The plastic end cover of a low robot needs a shelf that reaches out from a steel end wall, above the slot through which a laser scanner looks. Measure x out from the wall, y from the centreline, z from the cover's lower edge. Three M5 threads in the wall lie at y 0 and ±205, z 15; a 22 mm cable hole at y 73, z 10. A deck passes at z 27, screwed to lugs that stand out 16 mm from the wall at y ±222 to ±252, z 21 to 27. The scanner's head, 82 mm across, stands under the shelf at x 31, y -305 and reaches up to z -4; below z -5 it needs free view.

The cover's outline reaches x 146.6 in the middle and 132 at y ±230; its outer corners, at x 84, y ±380, are rounded to 68 mm. M5 screws hold it at x 70, y ±130, and a radio at x 76, y -17 and -93. Lamp boards stand on M3 posts at (46, ±207.5) and (31, ±294). A spot lamp with an M8 thread looks forward at x 133, y 0, z 13. Someone may lean on the tip with 200 N. 200 a year.

The scanner leaves only 4 mm of height for the shelf above its head, so it has to be thin sheet held along a wide root. I use 3 mm S355, laser cut and bent, with its top at the cover's lower edge.

A flange 440 mm wide turns up against the wall, takes the three screws and ends 2 mm under the deck. A 36 mm gap in it lets the cable through, which leaves 404 mm at the bend. With 200 N at about 143 mm the stress there would be 28,600 / (404 x 3² / 6) = 47 MPa if the whole bend were held. But only the screws hold the flange back, each over about 60 mm of the bend, and a push on the tip falls mostly on the middle one. If that took it all, the stress would be 28,600 / (60 x 3² / 6) = 318 MPa. S355 yields at 355 MPa, so it holds, with little to spare.

The front edge follows the cover's outline 1 mm inside it, so the shelf doesn't show from above. From the side its 3 mm edge shows as a line under the cover. In the middle a 26 mm tab is bent up from the same sheet and holds the spot lamp in an 8.2 mm hole, which saves a bracket.

Three millimetres is too thin for good threads, so the holes for cover and radio take pressed-in M5 nuts, and those for the lamp boards take pressed-in M3 standoffs. S355 can be harder than the HRB 80 that ordinary ones allow, so both must be the hardened stainless kind. Paired slots hold cable ties.

CAD program (CadQuery, mm):

```python
"""Cover carrier. X is measured from the robot's middle, with the wall's face at 522, and Z from the ground, with the cover's lower edge at 126."""

from math import cos, radians, sin
import cadquery as cq

HALF_W = 380
COVER_LOW = 126
NOSE = [(606, -HALF_W, 68), (654, -230, 30), (681, 0, 1800), (654, 230, 30), (606, HALF_W, 68)]
SPOT_Z = 139
SPOT_TAB_X = 655
CARRIER_T = 3
CARRIER_Z = COVER_LOW - CARRIER_T
COVER_SCREWS = [(592, -130), (592, 130)]
LIGHT_AT = (562, 243)
LIGHT_TURN = 10
LIGHT_HOLES = [-36, 52]
DECK_T = 5
DECK_TOP = 158
THICK = 6
WALL_TOP = DECK_TOP - DECK_T
BAY_X = (81, 516)
END_X = BAY_X[1] + THICK
CARRIER_SCREWS, CARRIER_TOP = [(y, 141) for y in (-205, 0, 205)], WALL_TOP - 2
UPPER_WAY = (73, 136)
CARRIER_TIES = [(562, 80, 0), (622, -40, 90)]
RADIO_SCREWS = [(580 + 18, -55 - 38), (580 + 18, -55 + 38)]
SIDES = (1, -1)


def folded(x, toe, half_width):
    """Bent sheet with its upright's outer face at x and its foot reaching to toe."""
    s = 1 if toe > x else -1
    t = CARRIER_T
    return (
        cq.Workplane("XZ")
        .moveTo(toe, CARRIER_Z)
        .lineTo(x + s * 2 * t, CARRIER_Z)
        .tangentArcPoint((x, CARRIER_Z + 2 * t), relative=False)
        .lineTo(x, CARRIER_TOP)
        .lineTo(x + s * t, CARRIER_TOP)
        .lineTo(x + s * t, CARRIER_Z + 2 * t)
        .tangentArcPoint((x + s * 2 * t, CARRIER_Z + t), relative=False)
        .lineTo(toe, CARRIER_Z + t)
        .close()
        .extrude(half_width, both=True)
    )


def light_posts():
    angle = radians(90 + LIGHT_TURN)
    return [
        (LIGHT_AT[0] + reach * cos(angle), side * (LIGHT_AT[1] + reach * sin(angle)))
        for side in SIDES
        for reach in LIGHT_HOLES
    ]


def carrier_nuts():
    return COVER_SCREWS + RADIO_SCREWS


def holes(plane, origin, diameter, points, depth):
    return cq.Workplane(plane, origin=origin).pushPoints(points).circle(diameter / 2).extrude(depth)


root = END_X + 10
floor = (0, 0, CARRIER_Z)

# Shelf, 1 mm inside the cover's outline
carrier = (
    cq.Workplane("XY", origin=floor)
    .polyline([(root - 1, -HALF_W), *[(x, y) for x, y, _ in NOSE], (root - 1, HALF_W)])
    .close()
    .offset2D(-1, "intersection")
    .extrude(CARRIER_T)
)
for x, y, radius in NOSE:
    corner = cq.selectors.NearestToPointSelector((x, y, CARRIER_Z + CARRIER_T / 2))
    carrier = carrier.edges("|Z").edges(corner).fillet(radius - 1)

# Flange on the wall
carrier = carrier.union(folded(END_X, root, 220))

# Tab for the spot, in a notch of the nose
notch = cq.Workplane("XY", origin=(SPOT_TAB_X - 9, 0, CARRIER_Z)).box(
    34, 32, CARRIER_T, centered=(False, True, False)
)
carrier = carrier.cut(notch).union(folded(SPOT_TAB_X, SPOT_TAB_X - 9, 13))
carrier = carrier.cut(holes("YZ", (SPOT_TAB_X - 3, 0, 0), 8.2, [(0, SPOT_Z)], 6))

# Wall screws and the way for the upper cables
carrier = carrier.cut(holes("YZ", (END_X - 3, 0, 0), 5.5, CARRIER_SCREWS, 6))
way = cq.Workplane("XY", origin=(END_X - 1, UPPER_WAY[0], 100)).box(
    root - END_X + 1, 36, 70, centered=(False, True, False)
)
carrier = carrier.cut(way)

# Lights, cable ties and nuts
carrier = carrier.cut(holes("XY", floor, 4.2, light_posts(), CARRIER_T))
for x, y, heading in CARRIER_TIES:
    ties = (
        cq.Workplane("XY", origin=(x, y, CARRIER_Z))
        .pushPoints([(0, -5), (0, 5)])
        .rect(8, 4)
        .extrude(CARRIER_T)
        .edges("|Z")
        .fillet(1.5)
        .rotate((x, y, 0), (x, y, 1), heading)
    )
    carrier = carrier.cut(ties)
carrier = carrier.cut(holes("XY", floor, 6.4, carrier_nuts(), CARRIER_T))

result = carrier
```
